A computer's hinged lid is a shallow tray of 1 mm steel, and its long skirt and its ends are separate flaps with an open seam at the corner. Open, the lid leans back until the skirt's lower edge meets the case wall, while the pivots sit in the ends. We need a piece inside each hinge-side corner that ties skirt to end; 300 a year, for 150 lids.

Take the inner corner line as datum. The two inner faces meet there at 90 degrees. Below the lid's underside, the bend takes the first 1 mm and the skirt ends at 32 mm. Along the skirt, another part begins 15 mm from the corner line. Along the end, a lug of the case stands 0.3 mm inside the flap when the lid is shut; it begins 2 mm from the corner line and reaches up to 30.5 mm below the lid's underside.

The lid's weight puts 24 N on each corner, along the corner line; a careless push on the open lid can add about 120 N. The piece is spot welded in before the lid is painted.

The load runs along the corner line, from one flap to the other, so the tie works in shear and a plain folded angle is enough. Without it the force would go round through the lid's top and bend it.

It is 1 mm DC01 steel, the same thickness as the flaps, which suits spot welding. It is laser cut, folded once at 1 mm inside radius and coated with the lid.

Each leg is 12 mm wide outside. That leaves about 10 mm of flat for the welds and stays 3 mm short of the part beside the skirt. The length is 26 mm, most of the 31 mm of straight skirt, so the welds can be spread along the seam. The piece is welded with its upper edge 2.5 mm below the lid's underside, and so ends at 28.5 mm, 2 mm above the case's lug; set flush with the skirt's edge, it would strike the lug and keep the lid from shutting. There are no holes, and the angle is symmetrical, so one piece fits both corners.

CAD program (build123d, mm):

```python
"""Lid corner. An angle that ties skirt to end, and so leads the opening stop's force to the pivot."""

from build123d import *

T, R = 1, 1  # sheet, inside radius of every bend
BEND = R + T
TIE_LEG = 12
TIE_H = 26
X = Vector(1, 0, 0)
Z = Vector(0, 0, 1)
CUT = Mode.SUBTRACT


def area(u0, u1, v0, v1, mode=Mode.ADD):
    """A rectangle between limits, in the open sketch."""
    with Locations(((u0 + u1) / 2, (v0 + v1) / 2)):
        Rectangle(abs(u1 - u0), abs(v1 - v0), mode=mode)


def flange(corner, toward, rise, length, height, t=T):
    """A square bend and its leg. The sheet runs toward the outer corner and turns to rise."""
    with BuildPart() as leg:
        with BuildSketch(Plane(corner, toward, toward.cross(rise))):
            with Locations((-R - t, R + t)):
                Circle(R + t)
                Circle(R, mode=CUT)
                Rectangle(R + t, R + t, align=(Align.MIN, Align.MAX), mode=Mode.INTERSECT)
            area(-t, 0, R + t, height)
        extrude(amount=length / 2, both=True)
    return leg.part


with BuildPart() as corner:
    with BuildSketch():
        area(BEND, TIE_LEG, -TIE_H / 2, TIE_H / 2)
    extrude(amount=T)
    add(flange((0, 0, 0), -X, Z, TIE_H, TIE_LEG))

result = corner.part
```
